In a welded robot column, a steel bridge holds each end of the lifting screw, and this pad is one of its two seats; one pad stands at the foot on the left, and a second, turned over, at the head on the right. From the column's middle, the space runs from 90 mm (a channel, whose edge lies 129 mm forward) to 180 mm (the side wall), and from the channel's end (on the column's foot below, 300 mm short of the column's top above) to a rail seat 100 mm along. The bridge lands 148 mm forward, its end 146 mm out, with M12 screws at 103 and 128 mm, 30 mm from the channel's end. A rail overhangs the last 30 mm, its underside 149 mm forward. The worst pad takes 5.2 kN along the column. Output is 120 pads a year.

Two pads must offer one flat face after the column is welded, and welding will move them. So the pad starts as 90 x 25 mm S235 flat bar, sawn to 100 mm and welded in with spare thickness in front. Face, shoulder and threads are machined afterwards in the finished column.

Milling takes 6 mm off and leaves 19 mm under the face, enough for 18 mm of M12 thread. The face lies 1 mm behind the rail's underside, so the rail's end passes over it without touching. The outer part of the bar stays raw and forms a shoulder 146.1 mm from the middle. With 0.1 mm of play it locates the bridge sideways, so the screws only clamp. Even if they carried the 5.2 kN in shear, two M12 screws of 84 mm2 would see 31 MPa.

The model, in CadQuery:

```python
"""Left bridge pad."""

import cadquery as cq

MILLED = 5
COLUMN_W = 370
WALL_T = 5
INSIDE_X = COLUMN_W / 2 - WALL_T
SEAT_X = 90
SEAT_FLAT_T = 25 - MILLED
RAIL_Y = 149
LANDING_L, LANDING_Y, LANDING_SCREWS, LANDING_PLAY = 100, RAIL_Y - 1, 30, 0.1  # the bridges' pads, at both ends of each seat; the rails' ends clear them
NOSE_X = 146
BRIDGE_SCREWS = (-128, -103, 103, 128)


def bridge_pad(side):
    """Drawn as it stands on the column's foot; turned over, it serves at the head of the other side. The bridge lies between two pads' shoulders."""
    back, front = RAIL_Y - SEAT_FLAT_T, RAIL_Y + MILLED
    shoulder = side * (NOSE_X + LANDING_PLAY)
    pad = (
        cq.Workplane("XY")
        .polyline([
            (side * SEAT_X, back),
            (side * INSIDE_X, back),
            (side * INSIDE_X, front),
            (shoulder, front),
            (shoulder, LANDING_Y),
            (side * SEAT_X, LANDING_Y),
        ])
        .close()
        .extrude(LANDING_L)
    )
    screws = (
        cq.Workplane("XZ", origin=(0, LANDING_Y, 0))
        .pushPoints([(x, LANDING_SCREWS) for x in BRIDGE_SCREWS if x * side > 0])
        .circle(12 / 2)
        .extrude(LANDING_Y - back)
    )
    return pad.cut(screws)


result = bridge_pad(-1)
```
